We need the 96-well plate for a single-use PCR set, 2 million a year. It holds 50 to 100 µl a well, and at least 0.2 ml to the brim.

- **Below:** a cycler block with 8 x 12 conical holes at 9 mm pitch, 6.0 mm wide at the top face, 17° included, flat floor 11.35 mm down. Samples must follow its fast cycles to 95 °C.
- **Above:** a clear adhesive film, 78.2 mm wide with 119.4 mm of adhesive lengthways, laid up to 3 mm off centre. It peels at 0.3 N/mm, and opening may take 20 N. A flat lid at 105 °C presses on it with 300 N.
- **In the wells:** pipette tips, or cap strips for a 5.46 mm bore. Sealed wells reach 1.1 bar above the room.

Keep it under 17.5 mm high, 136 mm long, 90 mm wide and 15 g. Staff write a number on it and must see which way round it goes. It must be free of DNA.

The film decides the top face. On a flat deck its peel line would be 78.2 mm, or 23.5 N. Rims 0.5 mm high, with lands 0.95 mm wide, cut the line of a straight peel to at most 40 mm and 12 N. The outer lands span 106.6 x 70.6 mm, so a film 3 mm off still covers them.

The wells copy the block's 17° cone, and their tips stay 0.5 mm clear of its floor. Cone walls of 0.25 mm pass heat quickly. The bore is 5.46 mm at deck level and flares above it for pipette tips. Each well holds 0.24 ml.

Medical polypropylene, injection moulded in a cleanroom, suits the volume and the purity. Each tip is 0.5 mm thick to take a gate, and the necks have 0.5° of draft. The deck is 120 x 80 x 1 mm with no skirt, which keeps the plate near 12 g; it stands 15.5 mm high. It has a sunk 40 x 4 mm writing field and one corner cut by 6 mm.

The part in build123d (millimetres):

```python
"""Plate."""

from math import cos, radians, sin, tan
from build123d import *

PITCH = 9
COLUMNS, ROWS = 12, 8
HEIGHT = 15.5
SHOULDER_D = 6
CONE_ANGLE = 17
TIP_R = 1.6  # the cone bears in the block while the tip is still 0.5 clear
WALL = 0.25  # of the cone; it is 0.3 above the shoulder
TIP_T = 0.5  # the tip is thicker, for its gate
BORE_D = 5.46  # under the lead-in, for cap strips
DRAFT = 0.5
ROOT_R = 0.3  # where the wells meet the deck
RIM_D = 7.8
RIM_H = 0.5
RIM_DRAFT = 10
LEAD_IN = 15  # degrees, over the rim's height, for pipette tips
DECK_L, DECK_W, DECK_T = 120, 80, 1
DECK_R = 2.5
EDGE_DRAFT = 3
KEY = 6  # corner cut off at H12
FIELD_L, FIELD_W, FIELD_EDGE = 40, 4, 1.5  # sunk writing field at the left end
FIELD_DEPTH, FIELD_R = 0.2, 0.5
DECK_TOP = HEIGHT - RIM_H
DECK_UNDER = DECK_TOP - DECK_T
HALF_CONE = radians(CONE_ANGLE / 2)
SHOULDER_Z = TIP_R + (SHOULDER_D / 2 - TIP_R / cos(HALF_CONE)) / tan(HALF_CONE)
MOUTH_R = BORE_D / 2 + RIM_H * tan(radians(LEAD_IN))
WELLS = GridLocations(PITCH, PITCH, COLUMNS, ROWS).locations


def well_radius(z, inset=0):
    """Radius of a well's outside, set in by inset, at height z above its round tip."""
    slope = HALF_CONE if z < SHOULDER_Z else radians(DRAFT)
    return SHOULDER_D / 2 + (z - SHOULDER_Z) * tan(slope) - inset / cos(slope)


def well_form(inset, bottom, points):
    """Turned form with a round tip at height bottom, in the cone set in by inset, that runs on through points (r, z)."""
    r = well_radius(bottom, inset) * cos(HALF_CONE) / (1 - sin(HALF_CONE))
    flank = (r * cos(HALF_CONE), bottom + r - r * sin(HALF_CONE))
    with BuildPart() as form:
        with BuildSketch(Plane.XZ):
            with BuildLine():
                RadiusArc((0, bottom), flank, -r)
                Polyline(flank, *points, (0, points[-1][1]), (0, bottom))
            make_face()
        revolve(axis=Axis.Z)
    return form.part


neck_r = BORE_D / 2 - (DECK_TOP - SHOULDER_Z) * tan(radians(DRAFT))
neck_z = TIP_R + (neck_r - well_radius(TIP_R, WALL)) / tan(HALF_CONE)
tube = well_form(0, 0, [(well_radius(z), z) for z in (SHOULDER_Z, DECK_UNDER)])
bore = well_form(WALL, TIP_T, [(neck_r, neck_z), (BORE_D / 2, DECK_TOP), (MOUTH_R, HEIGHT)])
with BuildPart() as plate:
    # Deck with its key corner
    with BuildSketch(Plane.XY.offset(DECK_UNDER)) as outline:
        Rectangle(DECK_L, DECK_W)
        chamfer(outline.vertices().group_by(Axis.X)[-1].sort_by(Axis.Y)[0], KEY)
        fillet(outline.vertices(), DECK_R)
    extrude(amount=DECK_T, taper=EDGE_DRAFT)
    # Rims
    with BuildSketch(Plane.XY.offset(DECK_TOP)):
        with Locations(*WELLS):
            Circle(RIM_D / 2)
    extrude(amount=RIM_H, taper=RIM_DRAFT)
    # Writing field
    with BuildSketch(Plane.XY.offset(DECK_TOP)):
        with Locations((-DECK_L / 2 + FIELD_EDGE + FIELD_W / 2, 0)):
            RectangleRounded(FIELD_W, FIELD_L, FIELD_R)
    extrude(amount=-FIELD_DEPTH, taper=RIM_DRAFT, mode=Mode.SUBTRACT)
    # Wells, blended into the deck
    with Locations(*WELLS):
        add(tube)
    underside = plate.faces().filter_by(Plane.XY).sort_by(Axis.Z)[0]
    fillet([wire.edge() for wire in underside.inner_wires()], ROOT_R)
    with Locations(*WELLS):
        add(bore, mode=Mode.SUBTRACT)

result = plate.part
```
